Between the axle beam of a small wagon and the swivel plate above it we need a spacer that raises the plate and carries all front loads down into the beam.

Datum: the beam's top face, on the swivel axis.
- The beam is 32 mm wide and runs across the wagon.
- The plate's underside must lie 50 to 52 mm up. The plate is 190 mm across the wagon and 100 mm along it.
- A tube of 24 mm outside diameter passes vertically through on the axis, for the swivel bolt.
- A cable clip with a 4.8 mm tapping screw goes on the front face, 25 mm left of the axis and 33 mm up.

Loads: 1,320 N down, together with 450 N m that tilts the plate sideways. The piece is welded in and its ends are capped with 3 mm sheet. It works in slush. One per wagon, 200 a year.

A closed box is stiff against tilting and light. Stock 3 x 2 inch tube in 6061-T6, with a 3 mm wall, is 50.8 mm high when laid flat, which is the height asked for. Its 76.2 mm width leaves the plate 12 mm of overhang at front and back for a fillet weld.

I saw it to 184 mm; with both caps it is as long as the plate. The length matters at the beam. Two seams of 184 mm would carry the 450 N m at 450,000 / (2 x 184² / 6) = 40 N/mm, about 19 MPa in a 3 mm fillet, if the floor were stiff. But the box's walls stand 20.6 mm outside these seams, and the floor alone would bend at 40 x 20.6 / (3² / 6) = 550 MPa, twice the tube's yield. So the caps must bring the load in from the walls. Each is welded to the tube all round, but as designed not to the beam. That must change: each cap also needs a 3 mm fillet along its foot, across the 32 mm of the beam's top. The model below still lacks these fillets. If these two short seams take all of the tilting, they carry 450,000 / (190 x 32) = 74 N/mm, about 35 MPa in a 3 mm fillet, and the caps bend at about 19 MPa. Both will hold.

A 24.2 mm hole through top and floor takes the bolt's tube. Two 8 mm holes low in the front face vent the box during welding, and drain it in use. With their centres 13 mm up, their lower edges would lie 6 mm above the inside of the floor, and that depth of water would stay in and freeze. So the centres are only 6.5 mm up, which puts the lower edges 0.5 mm below the inside of the floor. A 3.8 mm pilot hole takes the clip's screw. All are drilled in one jig.

The part in OpenSCAD (millimetres):

```openscad
// Steering head. The origin is the middle of the tube, 25.4 above the beam's top face; x points up, y to the front, z to the left.

$fn = 96;
eps = 0.01;

SIDES = [1, -1];  // left, right
CLIP_PILOT = 3.8;
HEAD_L = 184;
HEAD_W = 76.2;
HEAD_H = 50.8;
HEAD_WALL = 3;
// they reach 0.5 below the inside of the floor, and so drain the box
HEAD_VENT_D = 8;
HEAD_VENT_X = 82;
HEAD_VENT_Z = 6.5;
HEAD_CLIP_X = 25;
HEAD_CLIP_Z = 33;
KING_TUBE_D = 24;

// A hole down from the origin.
module drill(d, depth) {
    translate([0, 0, -depth - eps])
        cylinder(d = d, h = depth + 2 * eps);
}

module tube_section(w, h, wall) {
    difference() {
        square([w, h], center = true);
        square([w - 2 * wall, h - 2 * wall], center = true);
    }
}

KING_TUBE_HOLE = KING_TUBE_D + 0.2;

module head() {
    difference() {
        linear_extrude(HEAD_L, center = true)
            tube_section(HEAD_H, HEAD_W, HEAD_WALL);

        translate([HEAD_H / 2, 0, 0])
            rotate([0, 90, 0])
                drill(KING_TUBE_HOLE, HEAD_H);

        for (s = SIDES)
            translate([HEAD_VENT_Z - HEAD_H / 2, HEAD_W / 2, s * HEAD_VENT_X])
                rotate([-90, 0, 0])
                    drill(HEAD_VENT_D, HEAD_WALL);

        translate([HEAD_CLIP_Z - HEAD_H / 2, HEAD_W / 2, HEAD_CLIP_X])
            rotate([-90, 0, 0])
                drill(CLIP_PILOT, HEAD_WALL);
    }
}

head();
```
